Design the housing tube of an M18 photoelectric sensor; 100,000 a year. Positions run from its front face.

- **Outside:** M18 x 1, 6g thread over at least the first 30 mm. Nuts take 15 N m and must slide over the rear, which carries a 0.1 mm label.
- **Front:** an optical module enters here. Its 15.0 mm collar must stop at 10 mm; behind it the module is 13.0 mm across. An O-ring of 1 mm cord sits at 5.0 to 6.5 mm on a 13.7 mm seat, 15.7 mm outside when fitted, and needs about a quarter squeeze. The window tapers from 15.7 mm at the face to 15.0 mm at 1.1 mm.
- **Rear:** a 14.6 mm cap lies from 52 to 62 mm, flush with the end. Barbs of 15.3 mm on its first 1.5 mm spring in by 0.3 mm at most, and must catch at any angle.
- **Between:** cast resin, which must not slide out under an 80 N pull.

Boring tools reach 20 mm. It must resist water.

The nuts pull with 15 / (0.2 × 0.018) = 4.2 kN. I turn the barrel from brass tube and nickel plate it. Brass cuts quickly and carries the 106 MPa at the thread root over the front bore.

The front bore is 15.2 mm, which leaves the O-ring 0.75 mm. An 18° lead-in opens to 15.9 mm, so the fitted ring enters without being cut. The middle stays at the tube's 14 mm, which forms the shoulders at 10 and 52 mm.

The rear bore is 14.7 mm, with a 15.4 mm groove 1.7 mm long all round for the barbs. The wall there is 0.6 mm, but it lies behind the thread. Two further grooves, 14.8 mm across and 1.5 mm long, key the resin. One alone has 18 mm² of face, so 80 N gives 4.4 MPa. They reach 16 mm from the rear.

The thread is 38 mm long. Behind it 16.6 mm, plus the label, passes a nut's 16.9 mm minor diameter.

CAD program (CadQuery, mm):

```python
"""Barrel. Threaded tube with a seat and a shoulder at each end, a groove for the cap's barbs and two for the resin."""

import cadquery as cq

THREAD_D = 18
THREAD_L = 38
THREAD_CHAMFER = 0.7
BARREL_L, REAR_D, REAR_CHAMFER = 62, 16.6, 0.25
BORE, FRONT_BORE, REAR_BORE, SEAT_L = 14, 15.2, 14.7, 10
GROOVE_D, GROOVE_L = 15.4, 1.7  # for the cap's barbs
KEY_D, KEY_L, KEYS_AT = 14.8, 1.5, (46, 49)  # grooves that the resin shrinks tight in
LEAD_IN, LEAD_IN_L = 0.35, 1.1  # 18 degrees (ISO 3601-2), wider than the fitted O-ring and the barbs
CAP_AT = BARREL_L - SEAT_L

crest, rear, front, back = THREAD_D / 2, REAR_D / 2, FRONT_BORE / 2, REAR_BORE / 2
barrel = (
    cq.Workplane("XZ")
    .polyline([
        (crest - THREAD_CHAMFER, 0), (crest, THREAD_CHAMFER), (crest, THREAD_L - THREAD_CHAMFER),
        (rear, THREAD_L), (rear, BARREL_L - REAR_CHAMFER), (rear - REAR_CHAMFER, BARREL_L),
        (back + LEAD_IN, BARREL_L), (back, BARREL_L - LEAD_IN_L), (back, CAP_AT + GROOVE_L),
        (GROOVE_D / 2, CAP_AT + GROOVE_L), (GROOVE_D / 2, CAP_AT), (BORE / 2, CAP_AT),
        (BORE / 2, SEAT_L), (front, SEAT_L), (front, LEAD_IN_L), (front + LEAD_IN, 0),
    ])
    .close()
    .revolve(360, (0, 0), (0, 1))
)
for z in KEYS_AT:
    barrel = barrel.cut(cq.Workplane("XY", origin=(0, 0, z)).circle(KEY_D / 2).extrude(KEY_L))

result = barrel
```
